- Holds down the tail of a rubber valve flap in a vacuum pump, and limits how far the flap opens.
- The flap is 18 mm wide and 2 mm thick, and reaches 32 mm from its M5 screw. It covers a 10 mm port centred 22 mm from that screw.
- Under the screw lies a washer, 12 mm outside and 1.6 mm thick, in a hole of the flap. The clamp rests on it and squeezes the rubber to the same height.
- The open flap must not throttle the port.
- Room: a well 19 mm wide, ending 11 mm behind the screw and 37 mm in front, its corners rounded to 5.5 mm. Oil stands 11 mm above the flap's seat and should cover the clamp.
- The flap may strike it 48 times a second.
- Surroundings: mineral oil with some water, up to 65 °C.
- 9,000 a year, three in each pump.

The clamp has two tasks, and one bend parts them: a flat end that grips the flap and a sloped end that stops it. It is laser cut from 1.5 mm stainless sheet, which does not rust where water gets into the oil, and bent once.

The flat end reaches from 8 mm behind the screw to 9 mm in front, across the flap's full 18 mm width, so the rubber is pressed evenly round the washer. The screw's 5.5 mm hole lies clear of the bend.

The tail's two corners are rounded to 3 mm to clear the well's rounded ones. A square corner lies √(2.5² + 5²) = 5.59 mm from the centre of a 5.5 mm round, so it runs 0.09 mm into the wall. The rounding leaves about 0.5 mm of room, as much as the clamp has at its sides.

From the bend a 20 mm leg rises at 15°. It ends about 28 mm from the screw, just past the port's far edge at 27 mm, so the flap is backed over the whole port when it opens. Above the port's centre it can rise about 3 mm. The gap round the port is then π × 10 × 3 = 94 mm², more than the port's own 79 mm². The leg's tip stands about 8 mm above the seat, still under the oil.

CAD program (FreeCAD, mm):

```python
"""Flap clamp. Holds the flap's tail, and stops its lift.

The origin lies on the screw's axis at the clamp's underside, 1.6 mm above the flap's seat; the port is toward -X.
"""

import FreeCAD as App
import Part
from FreeCAD import Vector
from math import cos, radians, sin, tan

CENTRE = Vector(0, 0, 0)
CLEAR_M5 = 5.5
FLAP_W = 18
FLAP_ROOT = 9
CLAMP_T = 1.5
CLAMP_TAIL = 8
CLAMP_TAIL_R = 3  # clears the well's rounded corners
CLAMP_LEG = 20
CLAMP_BEND = 15


def bent(path, thickness, radius, lift, y0, y1):
    """A sheet whose middle follows the path (x, z), from y0 to y1, with one upward bend."""
    (tail_x, tail_z), (root_x, root_z), (end_x, end_z) = path
    half = thickness / 2
    middle = radius + half
    bend_x = root_x + middle * tan(lift / 2)
    bend_z = root_z + middle

    def on_bend(r, angle):
        return Vector(bend_x - r * sin(angle), y0, bend_z - r * cos(angle))

    inner = [on_bend(radius, a) for a in (0, lift / 2, lift)]
    outer = [on_bend(radius + thickness, a) for a in (0, lift / 2, lift)]
    tail_low = Vector(tail_x, y0, tail_z - half)
    tail_high = Vector(tail_x, y0, tail_z + half)
    end_low = Vector(end_x - half * sin(lift), y0, end_z - half * cos(lift))
    end_high = Vector(end_x + half * sin(lift), y0, end_z + half * cos(lift))

    profile = Part.Wire([
        Part.makeLine(tail_low, outer[0]),
        Part.Arc(*outer).toShape(),
        Part.makeLine(outer[2], end_low),
        Part.makeLine(end_low, end_high),
        Part.makeLine(end_high, inner[2]),
        Part.Arc(inner[2], inner[1], inner[0]).toShape(),
        Part.makeLine(inner[0], tail_high),
        Part.makeLine(tail_high, tail_low),
    ])
    return Part.Face(profile).extrude(Vector(0, y1 - y0, 0))


lift = radians(CLAMP_BEND)
path = [(CLAMP_TAIL, CLAMP_T / 2), (-FLAP_ROOT, CLAMP_T / 2), (-FLAP_ROOT - CLAMP_LEG * cos(lift), CLAMP_T / 2 + CLAMP_LEG * sin(lift))]
clamp = bent(path, CLAMP_T, CLAMP_T, lift, -FLAP_W / 2, FLAP_W / 2)
clamp = clamp.cut(Part.makeCylinder(CLEAR_M5 / 2, CLAMP_T, CENTRE))
tail_corners = [e for e in clamp.Edges if abs(e.CenterOfMass.x - CLAMP_TAIL) < 0.01 and abs(abs(e.CenterOfMass.y) - FLAP_W / 2) < 0.01]
clamp = clamp.makeFillet(CLAMP_TAIL_R, tail_corners)

result = clamp
Part.show(result)
```
